- A bevel ring, fixed in the middle body of a robot wrist, through which a motor turns that body.
- Datum: the crossing point of this ring's axis and its mate's, which lie 35° apart. Depths run into the body along this ring's axis.
- Mate: 48 teeth, same speed, teeth between radii 49.5 and 58 mm.
- The aluminium body offers a hub: face at 26 mm deep, 119 mm across, bore 106.02 mm. In that bore a bearing's outer ring begins at 31 mm and must be held there.
- Inside, a sleeve up to 94 mm across turns. Outside, a ring with a 122 mm bore turns.
- Peak torque 150 N m. Tooth forces push this ring toward the hub with 1.25 kN.
- Greased; 300 a year.

The teeth press the ring into its seat, so it needs centring and a grip against turning, but no screws, for which there is no room anyway.

It is turned from 16MnCr5 tube, 116 mm outside and 99 mm inside, which clears the turning parts by 3 and 2.5 mm. The 48 teeth are milled, then case-hardened. A spigot 106.1 mm across, ground after hardening, presses into the hub by 0.08 mm and alone centres the ring. It is 5 mm long, so its end also stops the bearing at 31 mm.

Torque goes through eight 3 mm dowels on a 111.6 mm circle: 150,000 / 55.8 / 8 = 336 N each. Their holes in this ring are 3.1 mm wide and 2.5 mm deep. The play keeps them from fighting the spigot, and retaining compound fills it so that all eight share the load.

CAD program (CadQuery, mm):

```python
"""Wedge bevel. Its pressed spigot alone centres it. The dowels have play in their holes, which retaining compound fills, so that all eight carry the torque."""

import math
import cadquery as cq

OBLIQUE = 35
PRESS = 0.04
SLIP = 0.02
HAND_BEARING = (90, 106)
HUB_Z = 26
HUB_RACE = 31
OUTER_TEETH = 48
SEAM_CONE = 90 - OBLIQUE / 2
BEVEL_ANGLE, BEVEL_TIP, BEVEL_PLAY = 25, 0.8, 0.008      # pressure angle; in modules, the stub teeth's addendum and by how much each is thinned


def bevel_module(cone, teeth):
    """The module of a bevel gear, for each mm of distance from its apex."""
    return 2 * math.sin(math.radians(cone)) / teeth


def tip_cone(cone, teeth):
    """Rise of a bevel gear's tips above its apex, for each mm of radius."""
    return 1 / math.tan(math.radians(cone) + BEVEL_TIP * bevel_module(cone, teeth))


def bevel_flank(cone, teeth, height):
    """The spherical involute, at a height in modules over the pitch cone: across the gap and outward, in a section square to that cone 1 mm from the apex."""
    pitch, module = math.radians(cone), bevel_module(cone, teeth)
    base, here = math.asin(math.sin(pitch) * math.cos(math.radians(BEVEL_ANGLE))), pitch + height * module

    def involute(angle):
        return math.acos(math.cos(angle) / math.cos(base)) / math.sin(base) - math.acos(math.tan(base) / math.tan(angle))

    half = (math.pi / 2 + BEVEL_PLAY) / teeth + involute(here) - involute(pitch)
    x, y, z = math.sin(here) * math.cos(half), math.sin(here) * math.sin(half), -math.cos(here)
    tilt = math.radians(cone - 90)
    along = x * math.cos(tilt) + z * math.sin(tilt)
    return y / along, (z * math.cos(tilt) - x * math.sin(tilt)) / along


def bevel_gap(cone, teeth, distance):
    """The outline of a tooth gap at a distance from the apex: a flank, the round root, the other flank, and the line over them."""
    right = [tuple(distance * c for c in bevel_flank(cone, teeth, BEVEL_TIP * share)) for share in (-1, -0.5, 0, 0.6, 1.2)]
    left = [(-x, y) for x, y in right]

    # the root arc runs on from the flanks' slope
    root_x, root_y = right[0]
    near_x, near_y = (distance * c for c in bevel_flank(cone, teeth, -0.99 * BEVEL_TIP))
    slope = math.atan2(near_y - root_y, near_x - root_x)
    sag = root_x * math.tan(slope / 2)

    normal = cq.Vector(math.sin(math.radians(cone)), 0, math.cos(math.radians(cone)))
    return (
        cq.Workplane(cq.Plane(origin=normal * distance, xDir=(0, -1, 0), normal=normal))
        .spline(right[::-1])
        .threePointArc((0, root_y - sag), left[0])
        .spline(left)
        .close()
        .val()
    )


def bevel_gaps(cone, teeth, r0, r1):
    """The gaps between straight involute bevel teeth between two radii, above their apex, which is the origin. Each pair is lapped together after hardening."""
    slant = 1 / math.sin(math.radians(cone))
    gap = cq.Solid.makeLoft([bevel_gap(cone, teeth, distance) for distance in (r0 * slant - 3, r1 * slant + 3)], True)
    return cq.Workplane("XY").newObject(
        [gap.rotate(cq.Vector(0, 0, 0), cq.Vector(0, 0, 1), 360 * (k + 0.5) / teeth) for k in range(teeth)]
    )


HUB_PLAY = 0.1


def wedge_bevel_blank():
    spigot = (HAND_BEARING[1] + SLIP + 2 * PRESS) / 2
    tip = tip_cone(SEAM_CONE, OUTER_TEETH)
    return (
        cq.Workplane("XZ")
        .polyline([
            (49.5, 49.5 * tip), (58, 58 * tip), (58, HUB_Z), (spigot, HUB_Z),
            (spigot, HUB_RACE - 0.5), (spigot - 0.5, HUB_RACE),
            (50.5, HUB_RACE), (50.5, HUB_RACE - 1), (49.5, HUB_RACE - 1),
        ])
        .close()
        .revolve(360, (0, 0), (0, 1))
    )


def dowel_holes(d, depth):
    """Blind holes for the hub's dowels, which end in the drill's point."""
    drill = (
        cq.Workplane("XZ")
        .polyline([(0, 1.5), (d / 2, 1.5), (d / 2, -depth), (0, -depth - 0.3 * d)])
        .close()
        .revolve(360, (0, 0), (0, 1))
        .val()
    )
    return (
        cq.Workplane("XY", origin=(0, 0, HUB_Z))
        .polarArray(111.6 / 2, 22.5, 360, 8)
        .eachpoint(lambda place: drill.moved(place), True)
    )


result = (
    wedge_bevel_blank()
    .cut(bevel_gaps(SEAM_CONE, OUTER_TEETH, 49.5, 58))
    .cut(dowel_holes(3 + HUB_PLAY, 2.5))
)
```
